A cook tips the head of a stir-fry machine with a lever and locks it at six angles. This fixed part holds the lock and ends the lever's travel.

Datum: pivot axis and the upright's outer face. Angles are from straight forward, up positive.
- A pilot on the upright, 49.95 across, 2 high. M5 screws come through the face on a 33 mm radius at 95°, 165° and 235°, and reach 8.5 mm out.
- A 24.8 mm journal turns inside and ends 31 mm out. With the head and lever it can shift 0.3 mm either way along the axis. An M6 set screw goes into its end after assembly.
- The lever, a 14 mm rod, leaves the journal 19 mm out. It swings from 56° to -34° and locks every 18°.
- The lever's blade, 5.7 thick and 36 wide, is centred on the rod, with an 18 mm hole round it. Its tip sits at radius 34.5 and lifts 7 mm. If let go, the lever must catch at the next lower angle.
- Worst torque on the lock: 40 N m upward; 58 N m downward, where the head's weight adds to the cook's push.
- Room: 42 mm radius, 60 mm outward.
- Hot, greasy air; 600 a year.

Stops and notches must agree with one axis, so a single turned body carries both. It is 80 mm across and 38 long. Its 50 mm bore fits the pilot and clears the journal by 1 mm at the end, behind a 6 mm wall. A 9 mm eye in that wall passes the M6 set screw.

The lever swings in a milled window 16 mm wide, and the window's rounded ends stop the rod. That leaves an 11 mm rim on each side, and the notches cross both, so the blade is held on both sides of the lever. They are 6 mm wide, 0.3 more than the blade. Lifted, its tip is at 41.5 mm and clears the rim by 1.5.

Three straight cuts make the window. Where the two end cuts meet, at 11°, they alone would leave a ridge on each side and narrow it to 14.6 mm. That would leave the rod 0.3 mm a side, which the head's end play uses up. The third cut, made at 11° with the same 16 mm cutter, takes both ridges off. The rod then has 1 mm a side, and still 0.7 mm when the head has shifted.

Five notches have a ramp on the upper side, 1.9 deep and 3.4 long on the round rim, which leads a falling blade in. Beside its hole, the blade bears on 9.5 mm of each rim. Even on the ramped sides, 40 N m at 36.5 mm radius presses 1.1 kN on 57 mm², or 19 MPa. The lower sides, without ramps, take the 58 N m on 93 mm².

303 stainless resists the grease and machines freely, which matters with this much milling.

CAD program (CadQuery, mm):

```python
"""Index housing. The lever swings in its window, whose ends are the stops; the pawl drops into its notches.

The origin is on the pivot axis at the upright's face. x points forward, y down and z outward,
so the angles of screws and notches count downward here.
"""

import math
import cadquery as cq

LEAD_IN = 0.5
PILOT_D = 50
INDEX_SCREW_R, INDEX_SCREW_ANGLES, INDEX_TAPPED = 33, (-95, -165, -235), 12
LEVER_ANGLE = 20
TILT_BACK, TILT_POUR, NOTCH_STEP = -36, 54, 18
INDEX_D, INDEX_L, INDEX_WALL, INDEX_EYE, WINDOW_GAP, WINDOW_FLOOR = 80, 38, 6, 9, 16, 10
NOTCH_W, NOTCH_R = 6, 35
RAMP_L, RAMP_DEEP = 4.5, 2  # leads the pawl into the next notch when the lever is let go
ROD_D = 14
UP = (0, 0, 1)


def sin(degrees):
    return math.sin(math.radians(degrees))


def cos(degrees):
    return math.cos(math.radians(degrees))


INDEX_SCREWS = [(INDEX_SCREW_R * cos(a), INDEX_SCREW_R * sin(a)) for a in INDEX_SCREW_ANGLES]
NOTCH_ANGLES = [tilt - LEVER_ANGLE for tilt in range(TILT_BACK, TILT_POUR + 1, NOTCH_STEP)]


housing = (
    cq.Workplane("XY")
    .circle(INDEX_D / 2)
    .extrude(INDEX_L)
    .faces(">Z").edges().chamfer(1)
    .faces("<Z").workplane().hole(PILOT_D, INDEX_L - INDEX_WALL)
    .faces("<Z").edges(cq.selectors.RadiusNthSelector(0)).chamfer(LEAD_IN)
    .faces(">Z").workplane().hole(INDEX_EYE)
)

middle = (NOTCH_ANGLES[0] + NOTCH_ANGLES[-1]) / 2
for angle, inward in ((NOTCH_ANGLES[0], 1), (NOTCH_ANGLES[-1], -1), (middle, 0)):  # the last cut takes off the ridges between the first two
    window = (
        cq.Workplane("YZ", origin=(WINDOW_FLOOR, 0, INDEX_L / 2))
        .center(inward * (INDEX_D / 2 - ROD_D) / 2, 0)
        .slot2D(INDEX_D / 2, WINDOW_GAP)
        .extrude(INDEX_D / 2)
    )
    housing = housing.cut(window.rotate((0, 0, 0), UP, angle))

notch = cq.Workplane("XY").center(NOTCH_R + NOTCH_W / 2, 0).slot2D(2 * NOTCH_W, NOTCH_W).extrude(INDEX_L)
for angle in NOTCH_ANGLES:
    housing = housing.cut(notch.rotate((0, 0, 0), UP, angle))

ramp = (
    cq.Workplane("XY", origin=(INDEX_D / 2, -NOTCH_W / 2, 0))
    .polyline([(0, 0), (-RAMP_DEEP, 0), (0, -RAMP_L)])
    .close()
    .extrude(INDEX_L)
)
for angle in NOTCH_ANGLES[1:]:
    housing = housing.cut(ramp.rotate((0, 0, 0), UP, angle))

housing = housing.cut(cq.Workplane("XY").pushPoints(INDEX_SCREWS).circle(5 / 2).extrude(INDEX_TAPPED))  # M5

result = housing
```
